A hollow motor shaft in a robot joint is driven by a ring of magnets much larger than itself. This part connects the two.

Datum: rear face of the front shaft bearing's inner ring.
- The shaft is Ø35. A slot 3 mm wide and 1.8 mm deep has its full width from 20.5 mm on and is open at the rear.
- The rear bearing's inner ring starts at 29 mm. A nut clamps everything between the two inner rings, whose faces reach out to Ø38.6; the outer rings start at Ø43.4 and stand still.
- The magnet ring has a 51 mm bore, is 25 mm long and must start at 1.5 mm. It is bonded on.
- Torque is 2.4 N m rated, 7.2 N m at peak.
- It is fitted from behind, with the magnets on, over a shaft already in place.

Make 400 a year.

Here a plain sleeve does three jobs: spacer, magnet seat and driver. I turn it from 7075-T6 tube, which is light on a fast rotor and firm enough to be clamped.

Its 29 mm length sets the bearings' spacing. Both ends are reduced to Ø37.4, so they press on the inner rings only and miss the outer ones. The 35.03 mm bore slides along the shaft and guides the magnets into the stator.

The magnet seat is Ø50.94, which leaves 0.06 mm on the diameter for adhesive. A 1.5 mm thick flange of Ø54 behind it stops the ring in the right place.

A reamed 3 mm radial hole, 22.5 mm from the datum, holds a pin that reaches into the shaft's slot. At 7.2 N m the pin carries 7.2 / 0.0175 = 411 N, or 58 MPa in shear. The pin is 8 mm long and stands 0.2 mm off the slot's floor, so it reaches 1.6 mm into the shaft. The magnets then cover the hole, but leave 1.6 mm over the pin, just enough to let it out of the slot. A press fit alone may not keep it there, as an m6 pin can be up to 0.008 mm loose in an H7 hole. So I set the pin in the magnets' adhesive and fill the hole over it before they go on.

CAD program (FreeCAD, mm):

```python
"""Large rotor carrier. It slides on from behind, so that the shaft guides the magnets into the stator, and is clamped between the bearings' inner rings.
The brief's datum lies at z = 71.5 here, and z runs to the rear."""

import FreeCAD as App
import Part
from FreeCAD import Vector

SLIP = 0.03
BOND = 0.06  # glue line, on the diameter
BREAK = 0.3  # broken edge
SEAL_WIDTH = 4
KEY_PIN = 3  # drives the shaft from the rotor's carrier

WAVE_HEIGHT = 1.6
HUB_NOSE = WAVE_HEIGHT + 1.4  # the brake hub reaches through the cover to the rear bearing

shaft = 35
bearing_z = 8
bearing = (90, 115, 13)  # crossed rollers: bore, outside, width
spline = (110, 14)  # circular spline: outside, width
cup = 24  # flexspline, from its boss to the circular spline
stator = (85, 63, 23, 5.5)  # outside, bore, stack, end winding
rotor_bore = 51
shaft_bearing = (47, 7)  # outside, width
plate = 6.5  # the cover's thickness
stack_gap = 2.5  # from the front bearing to the stator's stack

bearing_end = bearing_z + bearing[2]
spline_z = bearing_end + cup
bulkhead_z = spline_z + spline[1]
front_bearing_z = bulkhead_z + SEAL_WIDTH + 1.5
floor_z = front_bearing_z + shaft_bearing[1]
stack_z = floor_z + stack_gap
stack_end = stack_z + stator[2]
sleeve_z = stack_end + stator[3] + 1.5
cover_z = sleeve_z + plate
rear_bearing_z = cover_z - HUB_NOSE - shaft_bearing[1]


def corners(profile):
    """Points round a turned section that is given as (diameter, z) or (diameter, z, chamfer)."""
    points, out = [Vector(p[0] / 2, 0, p[1]) for p in profile], []
    for k, (p, given) in enumerate(zip(points, profile)):
        beside = (points[k - 1], points[(k + 1) % len(points)])
        out += [p + (q - p).normalize() * given[2] for q in beside] if len(given) > 2 else [p]
    return out


def turned(profile):
    points = corners(profile)
    face = Part.Face(Part.makePolygon(points + points[:1]))
    return face.revolve(Vector(0, 0, 0), Vector(0, 0, 1), 360)


bore, rotor, abutment = shaft + SLIP, rotor_bore - BOND, shaft + 2.4
rotor_carrier_profile = [
    (bore, floor_z, BREAK), (abutment, floor_z), (abutment, stack_z - 1), (rotor, stack_z - 1, 0.5), (rotor, stack_end + 1), (rotor_bore + 3, stack_end + 1),
    (rotor_bore + 3, stack_end + 2.5, BREAK), (abutment, stack_end + 2.5), (abutment, rear_bearing_z), (bore, rear_bearing_z, BREAK)]

part = turned(rotor_carrier_profile)
key_pin_hole = Part.makeCylinder(KEY_PIN / 2, rotor_bore / 2, Vector(0, 0, stack_end - 3), Vector(0, -1, 0))

result = part.cut(key_pin_hole)
Part.show(result)
```
